Under the front of a lift table's 4 mm folded deck, four of these hold the 25 mm hinge shaft, two on each side of the middle. The shaft's centre lies 31 mm below the deck's underside and 28 mm behind the inner face of the front skirt, which hangs 66 mm below that underside and meets it in a bend of 4 mm inside radius; on two of the four, a roller track butts against the rear edge, 75 mm behind the skirt. Each pair carries up to 2.6 kN downward when the load is central, and is pulled upward when a load sits only on the far end of the raised deck, in a dry workshop, and the year's need is 1600.

The load can reverse, so the lug is welded to the deck along its top edge and can also be welded to the skirt. It fills the 75 mm from skirt to track, which gives a long weld on the thin deck and a solid end for the track to join.

I cut it from 15 mm S235 plate. Even with the whole 2.6 kN on one lug, the shaft bears with only 7 MPa, so the hole won't wear oval.

Below the shaft the outline is a 28 mm radius round the hole. It just touches the skirt and ends 7 mm above the skirt's lower edge, so nothing hangs out. The upper front corner is cut off by 4 mm to clear the deck's bend.

All four lugs are the same, with no left or right. The hole is laser-cut 2 mm under size. After welding it is core-drilled in line with the others to 0.3 mm under size and then reamed, so that one straight shaft passes through all of them. It is masked for the powder coat.

The part in CadQuery (millimetres):

```python
"""Table lug. The origin is the shaft's centre; +x points back from the skirt, +z up to the deck.

PIVOT_X and PIVOT_DROP are measured from the outer faces of the skirt and the deck.
"""

from math import acos, cos, sin
import cadquery as cq

DECK_T = 4
PIVOT_X = 32
PIVOT_DROP = 35
LUG_L = 75
PIN_D = 25
ARM_T = 15

top, front = PIVOT_DROP - DECK_T, DECK_T - PIVOT_X
nose_r = -front
back = front + LUG_L
out = -acos(nose_r / back)  # where the sloping underside meets the nose

result = (
    cq.Workplane("XZ")
    .moveTo(front, 0)
    .lineTo(front, top - DECK_T)
    .lineTo(front + DECK_T, top)
    .lineTo(back, top)
    .lineTo(back, 0)
    .lineTo(nose_r * cos(out), nose_r * sin(out))
    .threePointArc((0, -nose_r), (front, 0))
    .close()
    .moveTo(0, 0)
    .circle(PIN_D / 2)
    .extrude(ARM_T / 2, both=True)
)
```
